A pump's steel shaft has to stay dry where the mechanical seal sits. The sleeve covers it there and gives the seal its running diameter. Zero is the shaft's shoulder; positive is towards the impeller.

The shaft is 27.97 mm up to 0, where the shoulder's edge has a 0.6 mm chamfer, and 21.97 mm beyond it. A rubber deflector stands against the sleeve's rear end at −47. The seal's bellows grips a 34.92 mm diameter between −15 and −8, and is pushed on from the front. The impeller hub has a 35 mm recess from 1 to 8, with a lead-in cone, and bears on the sleeve at 8. The impeller nut clamps hub and sleeve with about 11 kN against the shoulder. Liquid at 12 bar, up to 100 °C, must not pass between sleeve and hub.

The sleeve is wet outside and needs a true surface for the bellows, so it is 316, turned and bored from bar in one chucking.

It is 55 mm long. Most of it has a 28 mm bore and a wall of about 3.5 mm. The last 8 mm closes in to 22.5 mm and forms a lip between shoulder and hub. That fixes the sleeve endways without a screw, and makes it turn with the shaft. On the smallest contact, 165 mm² at the shoulder, 11 kN gives about 67 MPa, against a yield of 205.

The O-ring groove lies over this lip, where 4.7 mm of metal remains beneath it; over the 28 mm bore only 2 mm would. A 2 mm cord in a 1.55 mm gland is squeezed about 22%. Both ends are chamfered to lead the rubber on. The bellows also crosses the groove's two outer edges on its way from the front, and sharp ones could cut it, so both are rounded to 0.2 mm and left free of burrs.

The model, in CadQuery:

```python
"""Sleeve."""

import cadquery as cq

HUB_BACK = 1
HUB_RECESS = 7
HUB_BORE = 22
SLEEVE_RECESS_D = 35
SMALL_GROOVE_W = 2.8
SMALL_GLAND = 1.55
GROOVE_EDGE = 0.2  # radius of the groove's outer edges, which the bellows crosses; no burrs
SLEEVE_D, SLEEVE_BORE, SLEEVE_BACK, SLEEVE_LIP = 34.92, 28, -47, 0
HUB_SEAT_BACK = HUB_BACK + HUB_RECESS
SLEEVE_GROOVE_X = HUB_BACK + 2.2


def groove(x, width, r, root):
    """Four corners of a section that runs toward +X."""
    return [(x, r), (x, root), (x + width, root), (x + width, r)]


r = SLEEVE_D / 2
sleeve = (
    cq.Workplane("XY")
    .polyline([
        (SLEEVE_BACK, SLEEVE_BORE / 2), (SLEEVE_BACK, r - 0.5), (SLEEVE_BACK + 0.5, r),
        *groove(SLEEVE_GROOVE_X, SMALL_GROOVE_W, r, SLEEVE_RECESS_D / 2 - SMALL_GLAND),
        (HUB_SEAT_BACK - 1.2, r), (HUB_SEAT_BACK, r - 0.5),
        (HUB_SEAT_BACK, HUB_BORE / 2 + 0.25), (SLEEVE_LIP, HUB_BORE / 2 + 0.25),
        (SLEEVE_LIP, SLEEVE_BORE / 2),
    ])
    .close()
    .revolve(360, (0, 0, 0), (1, 0, 0))
    # Of the edges at the groove, the outer two
    .edges(cq.selectors.BoxSelector((SLEEVE_GROOVE_X - 0.1, -1, -1), (SLEEVE_GROOVE_X + SMALL_GROOVE_W + 0.1, 1, 1)))
    .edges(cq.selectors.RadiusNthSelector(-1))
    .fillet(GROOVE_EDGE)
)

result = sleeve
```
